The rowing motor of a small robot hangs by its round boss between two plates and would spin on it. Stop that, and keep the plates 9 mm apart at their three M3 screws.

Origin is the axis of a 14.5 mm tube behind the motor; x points aft, y to starboard. The plates run from x = -30.8 to -0.8 and y = ±30.5, with front corners of radius 20. The screws are at (-10.3, ±26.5) and (-27.3, 0), each drawn down with about 80 N. Two 2 mm pins cross the gap between the plates at (-15.8, ±26.75), each with a 4 mm clip lying on the lower plate.

The motor's gearbox is 15 wide about x = -15.8, from y = -18.75 to 2.25. Its can, 15.5 wide, goes on to y = 20.85. The shaft is at y = -10.75. At most 0.03 N m acts on the body, always swinging the can forwards. Leads leave aft from the can's end. The port screw should stay visible. It sits high on a floating robot, so every gram counts. Two a year.

The body only ever swings forwards, so I need a wall ahead of it and can leave the aft side open for the leads and the tube. The can's end is about 32 from the shaft, so the wall takes only 0.03/0.032 = 1 N. A gap of under 0.3 there lets the motor drop in and lets it turn by less than half a degree.

The shape is a C round the motor, 5 high, set 1.5 inside the plates' front edge. At 47 wide it stays 1.25 inboard of the pins' clips, and the starboard post clears its clip by 0.6. Its front is cored from below to walls of 1.2, for weight. Sintered PA12 gives that shape with its posts in one piece.

Three posts rise to the full 9, so the screws pull the plates onto something solid. Two are 5.8 mm tubes round their screws: 80 N on 17 mm² is under 5 MPa. The port screw stands bare, with a 4.5 × 5.5 post close beside it, inboard.

The model, in CadQuery:

```python
"""Motor cradle. Keeps the swim motor from turning on its boss, and spaces the top plate at each screw; open towards the tube."""

import cadquery as cq

PLAY = 0.2  # a side, between laser-cut or printed faces
M3_CLEAR = 3.2
SWIM_BOX_H = 9
ROW_X = -15.8
PLATE_L = 30
PLATE_W = 61
PLATE_FRONT_R = 20
PLATE_REAR_R = 9.5
PLATE_SCREWS = [(-10.3, -26.5), (-10.3, 26.5), (-27.3, 0)]
SWIM_BOX_L = 21
SWIM_BOX_W = 15
SWIM_BOX_NOSE = 8
CAN_D = 15.5
CAN_L = 18.6
CRADLE_T, CRADLE_W, CRADLE_INSET, CRADLE_WALL = 5, 47, 1.5, 1.2
CRADLE_POST, CRADLE_PROP = 5.8, (4.5, 5.5)  # posts as high as the gearbox carry the top plate at its three screws
ROW_MODULE = 0.5
CRANK_TEETH = 43
CRANK_Y = ROW_MODULE * CRANK_TEETH / 2
SWIM_BOX_START = -CRANK_Y - SWIM_BOX_NOSE


def plate_outline(inset, height):
    return (
        cq.Workplane("XY")
        .center(ROW_X, 0)
        .rect(PLATE_L - 2 * inset, PLATE_W - 2 * inset)
        .extrude(height)
        .edges("|Z and >X")
        .fillet(PLATE_REAR_R - inset)
        .edges("|Z and <X")
        .fillet(PLATE_FRONT_R - inset)
    )


front, back = ROW_X - CAN_D / 2 - PLAY, ROW_X + SWIM_BOX_W / 2
port_screw, starboard_screw, front_screw = PLATE_SCREWS

band = (
    cq.Workplane("XY")
    .box(PLATE_L, CRADLE_W, CRADLE_T, centered=(False, True, False))
    .translate((back - PLATE_L, 0, 0))
)
motor = (
    cq.Workplane("XY")
    .box(PLATE_L, SWIM_BOX_L + CAN_L + 2 * PLAY, CRADLE_T, centered=False)
    .translate((front, SWIM_BOX_START - PLAY, 0))
)
web = (
    cq.Workplane("XY")
    .box(CRADLE_PROP[0], CRADLE_POST - 1, CRADLE_T, centered=False)
    .translate((back - CRADLE_PROP[0], starboard_screw[1] - CRADLE_POST + 1, 0))
)
cradle = plate_outline(CRADLE_INSET, CRADLE_T).intersect(band).cut(motor).union(web)

# cored from below
core_h = CRADLE_T - CRADLE_WALL
core = plate_outline(CRADLE_INSET + CRADLE_WALL, core_h).intersect(
    cq.Workplane("XY")
    .box(PLATE_L, CRADLE_W - 2 * CRADLE_POST - 4, core_h, centered=(False, True, False))
    .translate((front - CRADLE_WALL - PLATE_L, 0, 0))
)
cradle = cradle.cut(core)

posts = (
    cq.Workplane("XY")
    .pushPoints([starboard_screw, front_screw])
    .circle(CRADLE_POST / 2)
    .extrude(SWIM_BOX_H)
)
# the port screw stands bare, with its post close behind it
prop = (
    cq.Workplane("XY")
    .box(*CRADLE_PROP, SWIM_BOX_H, centered=False)
    .edges("|Z")
    .fillet(1)
    .translate((back - CRADLE_PROP[0], port_screw[1] + M3_CLEAR / 2 + PLAY, 0))
)
holes = (
    cq.Workplane("XY")
    .pushPoints([starboard_screw, front_screw])
    .circle(M3_CLEAR / 2 + 0.1)
    .extrude(SWIM_BOX_H)
)
cradle = cradle.union(posts).union(prop).cut(holes)

result = cradle
```
